A powered gate opener is tied to its steel post by one bracket, which is welded to the post's face 95 mm from the opener's vertical pivot. The bracket turns through about 130° in a fork with a gap of 10.4 mm, on the plain 12 mm shank of a bolt. The fork's slot is clear to 28 mm ahead of the pivot's axis. The opener pushes or pulls with up to 6,300 N in any horizontal direction. The joint is greased and stands outdoors all year; 4,000 are needed a year.

The worst load is 6,300 N square to the bracket, which bends it in its own plane. A flat plate on edge to that load is the plainest answer, so I laser-cut it from 10 mm S355.

- **Thickness:** 10 mm leaves 0.4 mm of play in the fork. Ordinary hot-rolled plate can be thicker than nominal by more than that, so it is ordered at 10.2 mm at most and measured before it is cut; 0.2 mm of play is then sure. On the shank it bears with 6,300 / (12 × 10) = 53 MPa.
- **Width:** 48 mm gives 6,300 × 95 / (10 × 48² / 6) = 156 MPa at the weld, under half the yield.
- **Pivot end:** a 24 mm radius about the hole stays 4 mm clear of the slot's floor.
- **Hole:** reamed to 12.1 mm, so that it turns freely on the shank.

The upper edge is rounded by 1.5 mm, except at the end that is welded. The top is left flat. A recess milled into it between pivot and weld would be closed all round and face up: at 1.5 mm deep it would hold about 3 cm³ of rain on the zinc, and neither the fork nor the weld needs it. The flat top also saves the milling. The lug is zinc-plated, and the zinc is ground off where it is welded.

CAD program (CadQuery, mm):

```python
"""Post lug."""

import cadquery as cq

PIVOT_HOLE = 12.1
POST_LUG = (95, 48, 10)
POST_EDGE = 1.5

length, width, t = POST_LUG

lug = (
    cq.Workplane("XY")
    .moveTo(0, width / 2)
    .lineTo(length, width / 2)
    .lineTo(length, -width / 2)
    .lineTo(0, -width / 2)
    .threePointArc((-width / 2, 0), (0, width / 2))
    .close()
    .extrude(t)
    .faces(">Z").edges("not >X").fillet(POST_EDGE)         # all but the end that is welded
    .faces(">Z").workplane(origin=(0, 0, 0))
    .hole(PIVOT_HOLE)
)

result = lug
```
